At the rear of a linear axis, a right-angle gearbox drives a toothed belt. This part joins the gearbox to the axis's end plate and encloses the pulley.

Datum: the pulley's axis, which runs across (x), at the middle of the belt; y points to the rear, z up, in mm.
- End plate: rear face at y = −38, with a belt window 31 wide and 46 high and holes for M5 screws at x = ±21.5, z = ±14.
- Gearbox: flange 60 square at x = −28, pilot 50 in diameter and 3 long, four M5 screws on a 70 circle at 45°. With its motor it weighs 3.1 kg and hangs out to the side.
- Pulley: 40.7 across with the belt, from x = −23.3 (hub) to 14.3.
- Belt pull: up to 1.1 kN towards the end plate.
- Fingers must be kept off the pulley.
- 300 a year.

The belt pulls the housing onto the end plate, so its four M5 screws mainly carry the overhanging gearbox and motor. A milled block of 6061, 56 × 71 × 64 mm, is stiff enough without ribs.

One 50 mm bore from the gearbox side does two jobs: its mouth centres the pilot, and the rest is the pulley's room, with 4.7 mm around the belt. It stops at x = 17, which clears the pulley by 2.7 mm and leaves an 11 mm wall that shuts the far side.

The belt leaves through a window of the same 31 × 46 mm as the end plate's. The M5 threads beside it are 12 mm deep, with 3.5 mm of metal between thread and window. The gearbox's threads are 10 mm deep.

The part in CadQuery (millimetres):

```python
"""Drive housing. The pulley turns about X."""

import math
import cadquery as cq

PITCH = {5: 0.8}

MOTOR_PILOT, MOTOR_CIRCLE = 50, 70
MODULE_Y = (-300, 400)
END_T = 10
REACH_AXIS_Y = 448
DRIVE_HOUSING, DRIVE_WINDOW = (56, 71, 64), (31, 46)


def tapped(d, depth, spots):
    """Cutters for blind tapped holes, going in against the normal of the workplane of the spots."""
    drill = round(d - PITCH[d], 1)
    drill_depth = depth + 2 * PITCH[d]
    tip = drill_depth + drill / 2 / math.tan(math.radians(70))
    cutter = (
        cq.Workplane("XZ")
        .polyline([(0, 0), (d / 2, 0), (d / 2, -depth), (drill / 2, -depth), (drill / 2, -drill_depth), (0, -tip)])
        .close()
        .revolve(360, (0, 0), (0, 1))
        .val()
    )
    return spots.eachpoint(lambda spot: cutter.moved(spot), True)


DRIVE_FRONT = MODULE_Y[1] + END_T - REACH_AXIS_Y

w, length, h = DRIVE_HOUSING

body = (
    cq.Workplane("XY", origin=(0, DRIVE_FRONT + length / 2, 0))
    .box(w, length, h)
    .edges("|X and >Y")
    .fillet(5)
)

pilot = (
    cq.Workplane("YZ", origin=(-w / 2, 0, 0))
    .circle(MOTOR_PILOT / 2)
    .extrude(w / 2 + DRIVE_WINDOW[0] / 2 + 1.5)
)

window = (
    cq.Workplane("XZ", origin=(0, DRIVE_FRONT, 0))
    .rect(*DRIVE_WINDOW)
    .extrude(DRIVE_FRONT + 8)
    .edges("|Y")
    .fillet(4.5)
)

drive_screws = cq.Workplane("XZ", origin=(0, DRIVE_FRONT, 0)).rarray(43, 28, 2, 2)
motor_screws = cq.Workplane("ZY", origin=(-w / 2, 0, 0)).polarArray(MOTOR_CIRCLE / 2, 45, 360, 4)

result = (
    body.cut(pilot)
    .cut(window)
    .cut(tapped(5, 12, drive_screws))
    .cut(tapped(5, 10, motor_screws))
)
```
